One small part on a moving carriage has two jobs: it carries the upper end of a cable chain and it trips the home sensor. Measure z from the carriage's underside, y back from the rails' middle and x to the right from the carriage's middle.

The carriage's rear face is at y 56, with M4 threads at x −24 and −2, z 5. The chain's end is 22 mm wide and sits on a level surface at z 34.5, centred on y 81. Its two 3.4 mm holes are at x −24, y 73.5 and 88.5.

The inductive sensor lies on the bed below, facing up at z −19.6, centred on y 63. Its range is 4 mm on mild steel. The rear cover starts at y 96. Chain and cables pull with less than 10 N. 200 a year.

The chain wants a shelf high up and the sensor wants metal low down, both behind the same face. One strip of sheet folded to a C does both, and two bends replace any joint.

It is 304, 1.5 mm thick and 36 mm wide, laser-cut and folded. The web lies on the carriage and takes two M4 screws. The upper leg reaches back to y 94, which supports the chain's full width and stays off the cover. M3 clinch nuts under it give proper threads in thin sheet, and the chain can be screwed on from above. The nuts must be the hardened stainless kind made for stainless sheet, as ordinary ones are too soft to clinch in 304.

The lower leg is 12 mm deep and passes 1.1 mm above the sensor. Stainless shortens an inductive sensor's range, to roughly 0.7 of that on mild steel, or 2.8 mm here. The gap is well inside that.

CAD program (build123d, mm):

```python
"""Chain bracket. Its shelf takes the drag chain, and its foot is the X home flag."""

import math
from build123d import *

CLEAR = {3: 3.4, 4: 4.5, 5: 5.5, 6: 6.6}
CLINCH = {3: (4.2, 6.3, 1.5), 4: (5.4, 7.9, 2)}  # hole, body, its height
BACK = (0, 1, 0)
UP = (0, 0, 1)


def grid(xs, ys):
    return [(x, y) for x in xs for y in ys]


def row(count, pitch, middle=0):
    return [middle + (i - (count - 1) / 2) * pitch for i in range(count)]


WALL = 1.5
SENSOR_H = 7.4
RAIL15 = (15, 15, 60, 4.5, 7.5, 5.3, 28, 4.3, 34, 61.4, 26, 4, 5)
ARM_X = 319
BED_TOP = 187
RAIL_GROOVE = 1
CHAIN_Y = 81
CHAIN_W = 22
CHAIN_PITCH = 20
CHAIN_BEND = 36
CHAIN_FIXED, CHAIN_TONGUE, CHAIN_HOLES, CHAIN_LOWER, CHAIN_UPPER = 210, 15, 15, 7, 2
CHAIN_SLOPES = [0] * CHAIN_LOWER + list(range(CHAIN_BEND, 180, CHAIN_BEND)) + [180] * CHAIN_UPPER
CHAIN_MOVING = CHAIN_FIXED + (CHAIN_LOWER - CHAIN_UPPER) * CHAIN_PITCH
CHAIN_RISE = sum(CHAIN_PITCH * math.sin(math.radians(a)) for a in CHAIN_SLOPES)
CARRIAGE_Y = (-54, 56)
CARRIAGE_T = 10
CARRIAGE_Z = BED_TOP - RAIL_GROOVE + RAIL15[6]
CHAIN_BRACKET_X, CHAIN_BRACKET_W, CHAIN_BRACKET_HOLES, FLAG_W, SENSOR_GAP = -13, 36, 22, 12, 1.1


def on(point, way, x=None):
    """A place whose z points along way."""
    return Location(Plane(origin=point, x_dir=x, z_dir=way))


def at_z(z, points):
    return [(x, y, z) for x, y in points]


def holes(points, way, d, depth=None):
    with Locations(*[on(p, way) for p in points]):
        Hole(d / 2, depth)


def fold(plane, outside, t, length):
    """A strip of sheet t thick, folded square at radius t, extruded along the plane's normal; it lies left of the outside line."""
    points = [Vector(*p) for p in outside]
    lefts = [Vector(a.Y - b.Y, b.X - a.X).normalized() for a, b in zip(points, points[1:])]
    inside = [p + (a + b) * t for p, a, b in zip(points, [Vector(), *lefts], [*lefts, Vector()])]
    with BuildSketch(plane) as strip:
        Polygon(*points, *inside[::-1], align=None)
        for corners, radius in ((inside, t), (points, 2 * t)):
            fillet([strip.vertices().sort_by_distance(corner)[0] for corner in corners[1:-1]], radius)
    extrude(strip.sketch, amount=abs(length), dir=plane.z_dir * math.copysign(1, length))


CHAIN_MOVING_SCREWS = grid([CHAIN_MOVING - CHAIN_TONGUE - ARM_X], row(2, CHAIN_HOLES, CHAIN_Y))
CHAIN_SHELF = BED_TOP + CHAIN_RISE - CARRIAGE_Z

flag = BED_TOP + SENSOR_H + SENSOR_GAP - CARRIAGE_Z
y = CARRIAGE_Y[1]
with BuildPart() as bracket:
    fold(Plane.YZ.offset(CHAIN_BRACKET_X - CHAIN_BRACKET_W / 2), [(CHAIN_Y + CHAIN_W / 2 + 2, CHAIN_SHELF), (y, CHAIN_SHELF), (y, flag), (y + FLAG_W, flag)], WALL, CHAIN_BRACKET_W)
    holes([(x, y, CARRIAGE_T / 2) for x in row(2, CHAIN_BRACKET_HOLES, CHAIN_BRACKET_X)], BACK, CLEAR[4], WALL)
    holes(at_z(CHAIN_SHELF, CHAIN_MOVING_SCREWS), UP, CLINCH[3][0], WALL)

result = bracket.part
```
